The upper plate of a drone's camera gimbal hangs on four rubber dampers and carries everything below it: a control board, the motors and the camera, 0.42 kg in all, with landings of 5 g.

Datum: the centre of the damper pattern, x toward the tail.
- Dampers at x = ±36, y = ±33 mm, with 8 mm necks and grooves for a 1.6 mm edge.
- Four M2.5 screws hold the stack below, at x = -1 and 39, y = ±16 mm. Its top layer is a bare circuit board, 50 x 42 mm, centred at x = 19 and 6 mm lower.
- A cable loom, 3.4 mm wide and 2 mm thick, runs along x under the plate. It must be tied at x = -20, y = -1 mm with a tie 2.5 mm wide and 1 mm thick, so that the moving camera never pulls on a plug.

Build quantity: 500 a year.

A bare board sits 6 mm below, so an insulating sheet is the safe choice: FR4, 1.6 mm thick to suit the dampers' grooves, drilled and routed.

The middle is 46 mm wide, 2 mm more than the board on each side, and so shields it from above. Rounded ears, 20 mm wide, reach out to the dampers and run into the middle with 8 mm radii. At 5 g each damper carries 0.42 x 9.81 x 5 / 4 = 5.2 N. The front pair stands 35 mm ahead of the nearest stack screws: 2 x 5.2 x 35 = 364 N mm on a section of 17 mm³ there, about 21 MPa, which the laminate bears easily.

The stack's screws have 2.9 mm holes. For the loom there are two 3 mm holes, 4.4 mm apart across its run. That is the loom's width plus one thickness of tie, so the tie goes straight up on both sides and holds the loom flat against the plate.

The part in CadQuery (millimetres):

```python
"""Floating plate."""

import cadquery as cq

FREE = {2: 2.4, 2.2: 2.6, 2.5: 2.9, 3: 3.4, 4: 4.5}  # ISO 273 medium, in moulded, routed and laser-cut pieces
SHEET = 1.6
DAMPER_X = -140
DAMPER_SPAN = (72, 66)
EAR_R = 10
DAMPER_NECK = 8
STACK_X = -121
STACK_SCREWS = (40, 32)
GIMBAL_BOARD = (50, 42, SHEET)
LOOM_HOLE, LOOM_HOLES = 3, 4.4  # diameter and pitch of the two holes for each of its ties
PLATE_TIE_AT = (-160, -1)


def corners(length, width, x=0):
    return [(x + i * length / 2, j * width / 2) for i, j in ((1, 1), (-1, 1), (-1, -1), (1, -1))]


tie_x, tie_y = PLATE_TIE_AT[0] - DAMPER_X, PLATE_TIE_AT[1]
inner = cq.selectors.BoxSelector(
    (-DAMPER_SPAN[0] / 2, 1 - DAMPER_SPAN[1] / 2, 0),
    (DAMPER_SPAN[0] / 2, DAMPER_SPAN[1] / 2 - 1, SHEET),
)

plate = (
    cq.Workplane("XY")
    .pushPoints([(-DAMPER_SPAN[0] / 2, 0), (DAMPER_SPAN[0] / 2, 0)])
    .slot2D(DAMPER_SPAN[1] + 2 * EAR_R, 2 * EAR_R, 90)
    .extrude(SHEET)
    .union(cq.Workplane("XY").rect(DAMPER_SPAN[0], GIMBAL_BOARD[1] + 4).extrude(SHEET))
    .edges("|Z")
    .edges(inner)
    .fillet(8)
    .faces(">Z")
    .workplane(origin=(0, 0, 0))
    .pushPoints(corners(*DAMPER_SPAN))
    .hole(DAMPER_NECK)
    .pushPoints(corners(*STACK_SCREWS, STACK_X - DAMPER_X))
    .hole(FREE[2.5])
    .pushPoints([(tie_x, tie_y - LOOM_HOLES / 2), (tie_x, tie_y + LOOM_HOLES / 2)])
    .hole(LOOM_HOLE)
)

result = plate
```
